Two battery packs lie one on the other on an aircraft's metal tray, and they must not creep or rattle. Design what goes between the lower pack and the tray.

The packs are 65 mm wide and 165 long, and weigh 2.2 kg together. Measure from their centre. Two straps hold them down, and pass through slots in the tray 40 mm ahead of the centre and 40 behind it. The slots' inner edges are 30.85 mm from the middle line. Near the centre the tray has two windows, 40 wide and 38 long with 10 mm corners, centred 23 mm ahead and 23 behind. Keep them open, so that air reaches the pack. Two more windows, 44 wide and 26 long, are centred 66 mm ahead and 63 behind.

The aircraft leans up to 35 degrees, which gives 12 N along the tray. Packs are changed at every flight, in dry weather. 150 a year.

Friction is the job, so this is a flat rubber pad glued to the tray. It is laser cut from 1.5 mm sheet, which needs no die at 150 a year.

The pad is 60 mm wide. That is 30 on each side of the middle, just inside the strap slots at 30.85, so the straps do not rub its edge. It is 98 long and reaches past both strap lines, so the rubber is pressed where the straps pull. Corners of 5 mm radius are less likely to lift when a pack is slid in.

The outer windows limit the length. They begin at 53 ahead and 50 behind. The pad's ends lie 49 mm from the centre, on metal, and still reach past the strap lines at 40. A pad 110 long would end at 55, and hang 2 mm over one window and 5 mm over the other. No glue would hold it there, and a pack that is slid in could turn the edge up.

Two openings repeat the windows near the centre exactly, 40 x 38 with 10 mm corners. They leave a 10 mm band along each side and 8 mm between them.

CAD program (CadQuery, mm):

```python
"""Grip pad."""

import cadquery as cq

CORNER_R = 2
TRAY_Y = 60
TONGUE_WINDOW = (40, 38)
TONGUE_WINDOWS = (82, 128)
PACK = (65, 165, 50)
PACK_Y = 165
PAD_L, PAD_T = 98, 1.5  # both ends lie on metal, short of the tray's outer windows

windows = (
    cq.Workplane("XY")
    .pushPoints([(0, y + TRAY_Y - PACK_Y) for y in TONGUE_WINDOWS])
    .rect(*TONGUE_WINDOW)
    .extrude(PAD_T)
    .edges("|Z")
    .fillet(5 * CORNER_R)
)

pad = (
    cq.Workplane("XY")
    .rect(PACK[0] - 5, PAD_L)
    .extrude(PAD_T)
    .edges("|Z")
    .fillet(5)
    .cut(windows)
)

result = pad
```
